Two round steel feet carry the rear of a folding treadmill deck, and each needs a cap that grips the floor without marking it. The foot is a tube of 38 mm outside diameter and 32.5 mm length, lying horizontally across the machine. Measure from its outer end. A deck rail 20 mm wide crosses over the tube from 0.5 to 20.5 mm in, touching its top 19 mm above the tube's axis, and is welded to it there along both sides. The cap goes on from the outer end after painting and must stay on when the deck is lifted and swung through 86 degrees. One foot can see 1,300 N when a walker steps near the belt's rear corner. The tube's axis may stand up to 25 mm above the floor. Indoor use, with sweat and floor cleaner. We need 60,000 a year.

The cap has to grip a tube that is welded to a rail along its top, so a full cup can't slide on. I mould a cup in TPE, which grips the floor and stretches over the steel. It is 44 mm outside, with a 3 mm end wall and a skirt 22 mm deep. The bore is 37.3 mm, 0.7 mm under the tube, so the cap holds by its own stretch.

Everything on the skirt higher than 10 mm above the axis is cut away. That leaves 9 mm below the rail for the weld beads. The remaining skirt still wraps about 245 degrees of the tube, well over half, so it can't drop off when the deck is lifted.

Under the tube there is 3.35 mm of TPE, which puts the axis about 22 mm above the floor. The round outside meets the floor the same way at any deck angle.

The model, in CadQuery:

```python
"""Rear foot cap. A cup, notched where the rail passes.

The origin is on the tube's axis at its outer end. Z points outward along the
tube, so the skirt lies at negative Z, and X points up to the rail.
"""

import cadquery as cq

foot_section = (38, 3)
foot_cap_d = 44

r, inside = foot_cap_d / 2, foot_section[0] / 2 - 0.35

cup = (
    cq.Workplane("XZ")
    .moveTo(0, 0)
    .lineTo(inside, 0)
    .lineTo(inside, -22)
    .lineTo(r, -22)
    .lineTo(r, 3 - 2)
    .tangentArcPoint((r - 2, 3), relative=False)
    .lineTo(0, 3)
    .close()
    .revolve(360, (0, 0, 0), (0, 1, 0))
)

notch = (
    cq.Workplane("XY", origin=(10, 0, -23))
    .box(r + 1 - 10, 2 * r, 23, centered=(False, True, False))
)

result = cup.cut(notch)
```
